- Carries the padded shell that holds a patient's left thigh, on the inner face of a motorised thigh.
- Datum: centre of the shell's outward flat; x rearward, y up, z outward. The thigh's face is parallel to this flat, and the part lies between them.
- Thigh: two M6 screws at y = 89, 50 apart. The cuff must slide 50 mm fore and aft under them. The front screw stands at x = 18 with the cuff fully forward and at x = -32 with it fully back.
- Shell, outside: the outward flat reaches to x = ±37. A 45 degree flat follows, then a rear flat at x = 102, centred at z = -74. The bends between have a radius of 52.
- Shell screws: M4 at x = 0, y = ±16 on the outward flat, and one at the middle of the rear flat.
- Load: 220 N fore or aft on the rear flat in walking, 623 N at peak.
- 100 a year.

The thigh pushes on the shell's rear, 74 mm inward from the flat, so the plate has to reach round and back it there. I cut it from 6.35 mm 7075-T6 and roll one arm round the shell. The shell's 52 mm radius is eight thicknesses, which this hard alloy needs to bend without cracking.

At the arm's root the lever is 77 mm and the section 50 x 6.35. Walking gives about 50 MPa there and the peak 143. The arm tapers to 36 high toward the rear, where the lever is shorter.

A neck 44 wide rises to the thigh's screws. An R6 corner leads from it into the arm and ends before the rolled part. The stress there is higher than at the root, and is to be tested. One slot, 6.6 wide, serves both screws, and its ends stop the travel.

The shell's three M4 threads are cut in a jig after rolling, so that they match the finished shape.

The model, in CadQuery:

```python
"""Thigh cuff plate left. Here z = 0 is the thigh's face, 6.35 outward of the brief's datum; x and y are the same."""

import math
import cadquery as cq

THIGH_CUFF_TRAVEL = (-2, 48)
CLEAR = {3: 3.4, 4: 4.5, 5: 5.5, 6: 6.6, 8: 9}
THICK_PLATE = 6.35
THIGH_CUFF = (74, 56)
CUFF_FLAT = 18
THIGH_CUFF_X, THIGH_CUFF_STATION, CUFF_RAIL_STATION, CUFF_RAIL_SCREWS, CUFF_NECK, CUFF_ARM_W = -56, 236, 147, (-40, 10), (-14, 30), (50, 36)
CUFF_BLEND = 6  # from the cuff plate's neck into its arm, ending short of the rolled part
THIGH_SHELL_SCREWS = (-16, 16)
THIGH_CUFF_Z = -THICK_PLATE - THIGH_CUFF[0]

rail, (front, rear), (root, tip) = THIGH_CUFF_STATION - CUFF_RAIL_STATION, CUFF_NECK, CUFF_ARM_W
first, last = (x - THIGH_CUFF_X - travel for x, travel in zip(CUFF_RAIL_SCREWS, THIGH_CUFF_TRAVEL[::-1]))


def cuff_point(side, out=0, along=0):
    """A place on one of the cuff's flats, as (x, z); along is from the middle of the unstretched flat."""
    sine, cosine = math.sin(math.radians(45 * side)), math.cos(math.radians(45 * side))
    reach = THIGH_CUFF[0] + out
    return THIGH_CUFF[1] / 2 + reach * sine + along * cosine, THIGH_CUFF_Z + reach * cosine - along * sine


def layer(side, along, height):
    """The rolled strap from the neck's front to a place on a flat."""
    half = CUFF_FLAT / 2
    section = cq.Workplane("XZ").moveTo(front, 0)
    for bend in range(side):
        section = (
            section.lineTo(*cuff_point(bend, THICK_PLATE, half))
            .tangentArcPoint(cuff_point(bend + 1, THICK_PLATE, -half), relative=False)
        )
    section = section.lineTo(*cuff_point(side, THICK_PLATE, along)).lineTo(*cuff_point(side, 0, along))
    for bend in reversed(range(side)):
        section = (
            section.lineTo(*cuff_point(bend + 1, 0, -half))
            .tangentArcPoint(cuff_point(bend, 0, half), relative=False)
        )
    return section.lineTo(front, -THICK_PLATE).close().extrude(height / 2, both=True)


blend_mid = CUFF_BLEND * (1 - math.sqrt(0.5))
plate = (
    cq.Workplane("XY")
    .moveTo(front, -root / 2)
    .lineTo(rear + CUFF_BLEND, -root / 2)
    .lineTo(rear + CUFF_BLEND, root / 2)
    .threePointArc((rear + blend_mid, root / 2 + blend_mid), (rear, root / 2 + CUFF_BLEND))
    .lineTo(rear, rail - 28)
    .lineTo(last + 11, rail - 12)
    .lineTo(last + 11, rail + 11)
    .lineTo(first - 11, rail + 11)
    .lineTo(first - 11, rail - 11)
    .lineTo(front, rail - 24)
    .close()
    .extrude(-THICK_PLATE)
)
plate = plate.edges("|Z").filter(lambda e: e.Center().y > rail - 20).fillet(6)
plate = plate.edges("|Z").filter(lambda e: rail - 29 < e.Center().y < rail - 20).fillet(16)

plate = plate.union(layer(2, 8, tip))  # backs the shell behind the thigh
plate = plate.union(layer(1, -8, root))

x, z = cuff_point(1)
taper = (
    cq.Workplane(cq.Plane(origin=(x, 0, z), xDir=(1, 0, -1), normal=(1, 0, 1)))
    .polyline([(-8, -root / 2), (8, -tip / 2), (8, tip / 2), (-8, root / 2)])
    .close()
    .extrude(THICK_PLATE)
)
plate = plate.union(taper)

rail_slot = (
    cq.Workplane("XY")
    .center((first + last) / 2, rail)
    .slot2D(last - first + 6, CLEAR[6])
    .extrude(-THICK_PLATE)
)
shell_screws = (
    cq.Workplane("XY")
    .pushPoints([(0, y) for y in THIGH_SHELL_SCREWS])
    .circle(4 / 2)
    .extrude(-THICK_PLATE)
)
x, z = cuff_point(2)
arm_screw = cq.Workplane("YZ", origin=(x, 0, z)).circle(4 / 2).extrude(THICK_PLATE)

result = plate.cut(rail_slot).cut(shell_screws).cut(arm_screw)
```
